- Joins two fittings in the process-gas line of a laboratory plasma instrument.
- Both ends go into 1/4 inch (6.35 mm) compression fittings on one axis. Each socket is 8 mm deep, and the fittings' mouths are 30 mm apart. Datum: the first mouth. For half of the tubes the second mouth is set up to 1.5 mm either way as the line is built, and they are trimmed to fit.
- The fittings grip by ferrules that are swaged on to the outside.
- Gas: dry oxygen or argon at 0.7 bar, up to 250 standard cm³ a minute. No grease, chips or dust may reach the valves downstream.
- Room temperature, no outside load.
- The passage must be at least 2 mm wide.
- 600 a year.

The fittings settle the outside diameter and the length: 30 mm between mouths plus two sockets of 8 mm gives 46 mm. The half that are trimmed to fit are sawn 47.5 mm long, to reach the farthest mouth. What remains to choose is the material, the wall and the ends.

Tube of 316 suits clean oxygen. Copper would be easier to cut, but its softer wall is more easily dented.

The bore is 4.55 mm, which leaves a 0.9 mm wall. Pressure hardly matters, with a hoop stress of 0.07 x 4.55/(2 x 0.9) = 0.2 MPa. The wall is there to resist the ferrules as they are swaged on. The bore is still more than twice the 2 mm that the gas needs.

Both ends are sawn square so that they seat on the bottoms of the sockets, then deburred inside and out: a burr could score the ferrules, or break off later and reach the valves. The pieces are then cleaned for oxygen, which removes saw chips and oil. A tube that is trimmed to fit is deburred and cleaned again.

The model, in build123d:

```python
"""Short tube. z = 0 is its end in the first socket, 8 mm behind the mouth that is the datum; +z runs to the second mouth."""

from build123d import *

TUBE = 6.35
TUBE_BORE = 4.55
SOCKET = 8
BULKHEAD_IN = 26
MFC_Y = 112
MFC_NOSE = 56


def outline(*corners):
    """A polygon; a third number rounds that corner."""
    points = [c[:2] for c in corners]
    if sum(a[0] * b[1] - a[1] * b[0] for a, b in zip(points, points[1:] + points[:1])) < 0:
        points.reverse()
    with BuildSketch(mode=Mode.PRIVATE) as sketch:
        Polygon(*points, align=None)
        for u, v, radius in (c for c in corners if len(c) == 3):
            fillet(sketch.vertices().sort_by_distance((u, v, 0))[0], radius)
    return sketch.sketch


def turn(*profile, mode=Mode.ADD):
    """Revolves a profile of (diameter, z) about Z; a third number rounds that corner."""
    revolve(Plane.XZ * outline(*[(d / 2, *rest) for d, *rest in profile]), Axis.Z, mode=mode)


outside = TUBE
bore = TUBE_BORE
length = MFC_Y - MFC_NOSE - BULKHEAD_IN + 2 * SOCKET

with BuildPart() as sleeve:
    turn((bore, 0), (outside, 0), (outside, length), (bore, length))

result = sleeve.part
```
